The cradle of a tilting table turns on this part at its undriven end. Distances run outward from the cradle's end face.

- Cradle: 36 mm bore; six M5 threads on 58 mm, at 0 and ±36 degrees from horizontal on both sides.
- Ball bearing 35 × 62 × 14 from 26 to 40 mm, fixed on this part both ways; it carries 550 N.
- Seal lip for a 40 mm shaft, between 11.5 and 18.5 mm.
- The fixed pedestal's face lies at 10.5 mm. An 8 mm pin stands 5.5 mm out of it, 39.5 mm below the axis.
- Two plastic pads on this part meet the pin at 112 degrees each way, with about 4 kN. They are 8.2 mm wide and 5 mm thick. Their 11.6 mm round heads, with M3 screws, lie at radius 37.5 mm, 148.8 degrees from the bottom.
- Two motor leads pass through the middle in a sleeve 25.1 mm across.
- Flood coolant outside.
- 300 a year.

The leads set the diameters here, not the load. The sleeve needs a 25 mm bore, and even the stop's 4 kN, taken by the bearing 23 mm from the flange, gives 92 N m, only about 17 MPa in the 40 mm tube.

The part is turned from 42CrMo4, because that steel can be induction hardened where the seal lip runs. Track and fits are then ground. The bearing sits between the 40 mm shoulder and a circlip. The shoulder's chamfer is only 0.2 mm, so its flat face reaches 39.6 mm, about what a bearing of this size (6007) needs. A 1 mm chamfer would end the face at 38 mm, and the bearing's own rounded corner reaches to 37 mm or more, so at most 0.5 mm of face would back the ring. So small a chamfer doesn't lead the seal in: before the bearing goes on, the seal is slid over a tapered sleeve on the bearing's seat, to spare its lip.

The flange is 10 mm thick so that the M5 heads, 5 mm high, can be sunk 6 mm: the pedestal passes only 0.5 mm away. A groove 8.6 mm wide and 5.5 mm deep lets the stop pin run with 0.5 mm under its tip. The flange's 92 mm diameter leaves 2.2 mm of steel outside it. Each end opens into a 12 mm pocket, whose wall backs the pad, so the 4 kN does not rest on an M3 screw.

A 6 mm spigot centres the part in the cradle and carries an O-ring that keeps coolant from the leads.

CAD program (FreeCAD, mm):

```python
"""Tail journal."""

import math
import FreeCAD as App
import Part
from FreeCAD import Vector

FIT = 0.02
CLEAR = {3: 3.4, 4: 4.5, 5: 5.5, 6: 6.6, 25: 25.5}
HEAD = {3: 6.8, 5: 10, 6: 11}  # countersink for M3, counterbores for M5 and M6
THIN_CORD = 1.5
CORD = 2
THICK_CORD = 3
GROOVE = {THIN_CORD: (2, 1.2), CORD: (2.7, 1.5), THICK_CORD: (4, 2.55)}  # width and depth, for 15 to 25 % of squeeze
TILT = 112
JOURNAL_D, JOURNAL_T, JOURNAL_PILOT, JOURNAL_SPIGOT, JOURNAL_BORE, JOURNAL_PCD, JOURNAL_SINK = 92, 10, 36, 6, 25, 58, 6
JOURNAL_ANGLES = [side + a for side in (0, 180) for a in (-36, 0, 36)]
TAIL_TRACK = 40
BALL_D = 35
BALL_B = 14
BALL_Z = 26
BALL_SEAT = BALL_D + 0.01  # k5
CLIP_D = 33
CLIP_SLOT = 1.6
CLIP_Z = BALL_Z + BALL_B
JOURNAL_L = 46
STOP_R = 39.5
STOP_D = 8
STOP_W = 8.6
STOP_DEPTH = 5.5
PAD_W = 8.2
PAD_ARC = 25
POCKET_D = 12
POCKET_R = 37.5
PAD_NOSE = TILT + 2 * math.degrees(math.asin((STOP_D + PAD_W) / 4 / STOP_R))
STOP_ARC = PAD_NOSE + PAD_ARC


def section(corners):
    """The half section of a turned piece, from corners (diameter, z) or (diameter, z, chamfer)."""
    plain, points = [(c[0] / 2, c[1]) for c in corners], []
    for k, (corner, p) in enumerate(zip(corners, plain)):
        if len(corner) == 2:
            points.append(p)
        else:
            for q in plain[k - 1], plain[(k + 1) % len(plain)]:
                points.append(tuple(a + (b - a) * corner[2] / math.dist(p, q) for a, b in zip(p, q)))
    return points


def turned(corners):
    points = [Vector(x, 0, z) for x, z in section(corners)]
    face = Part.Face(Part.makePolygon(points + points[:1]))
    return face.revolve(Vector(0, 0, 0), Vector(0, 0, 1), 360)


def tube(inner, outer, z0, z1):
    return turned([(inner, z1), (outer, z1), (outer, z0), (inner, z0)])


def circle(pcd, angles, z=0, start=0):
    """Places on a bolt circle, at the given angles."""
    return [Vector(pcd / 2 * math.cos(math.radians(start + a)), pcd / 2 * math.sin(math.radians(start + a)), z)
            for a in angles]


def ring_groove(bore, z, cord=CORD):
    width, depth = GROOVE[cord]
    return tube(bore - 2 * depth, bore + 1, z - width / 2, z + width / 2)


def arc_slot(radius, width, start, end, z, depth):
    """A round-ended slot along an arc about the Z axis, sunk from z."""
    up = Vector(0, 0, 1)
    centre = Vector(0, 0, z)
    first, last = circle(2 * radius, (start, end), z)
    outline = Part.Wire([
        Part.makeCircle(radius + width / 2, centre, up, start, end),
        Part.makeCircle(width / 2, last, up, end, end + 180),
        Part.makeCircle(radius - width / 2, centre, up, start, end),
        Part.makeCircle(width / 2, first, up, start + 180, start + 360),
    ])
    return Part.Face(outline).extrude(Vector(0, 0, -depth))


POCKETS = circle(2 * POCKET_R, (STOP_ARC, -STOP_ARC), start=-90)
JOURNAL = [(JOURNAL_BORE, JOURNAL_L, 0.5), (BALL_SEAT, JOURNAL_L, 1), (BALL_SEAT, BALL_Z), (TAIL_TRACK, BALL_Z, 0.2), (TAIL_TRACK, JOURNAL_T),  # 0.2 leaves the bearing a shoulder of 39.6
           (JOURNAL_D, JOURNAL_T, 0.6), (JOURNAL_D, 0, 0.6), (JOURNAL_PILOT - FIT, 0), (JOURNAL_PILOT - FIT, -JOURNAL_SPIGOT, 0.6), (JOURNAL_BORE, -JOURNAL_SPIGOT, 0.5)]

journal = turned(JOURNAL)
journal = journal.cut(tube(CLIP_D, BALL_D + 1, CLIP_Z, CLIP_Z + CLIP_SLOT))  # DIN 471
journal = journal.cut(ring_groove(JOURNAL_PILOT, -JOURNAL_SPIGOT / 2))
for p in circle(JOURNAL_PCD, JOURNAL_ANGLES):
    journal = journal.cut(Part.makeCylinder(CLEAR[5] / 2, JOURNAL_T, p))
    journal = journal.cut(Part.makeCylinder(HEAD[5] / 2, JOURNAL_SINK, p + Vector(0, 0, JOURNAL_T - JOURNAL_SINK)))

# the stop pin runs in this groove
groove = arc_slot(STOP_R, STOP_W, -90 - STOP_ARC, -90 + STOP_ARC, JOURNAL_T, STOP_DEPTH)
for p in POCKETS:
    groove = groove.fuse(Part.makeCylinder(POCKET_D / 2, STOP_DEPTH, p + Vector(0, 0, JOURNAL_T - STOP_DEPTH)))
journal = journal.cut(groove.removeSplitter())
for p in POCKETS:
    journal = journal.cut(Part.makeCylinder(3 / 2, JOURNAL_T, p))  # M3

result = journal.removeSplitter()
Part.show(result)
```
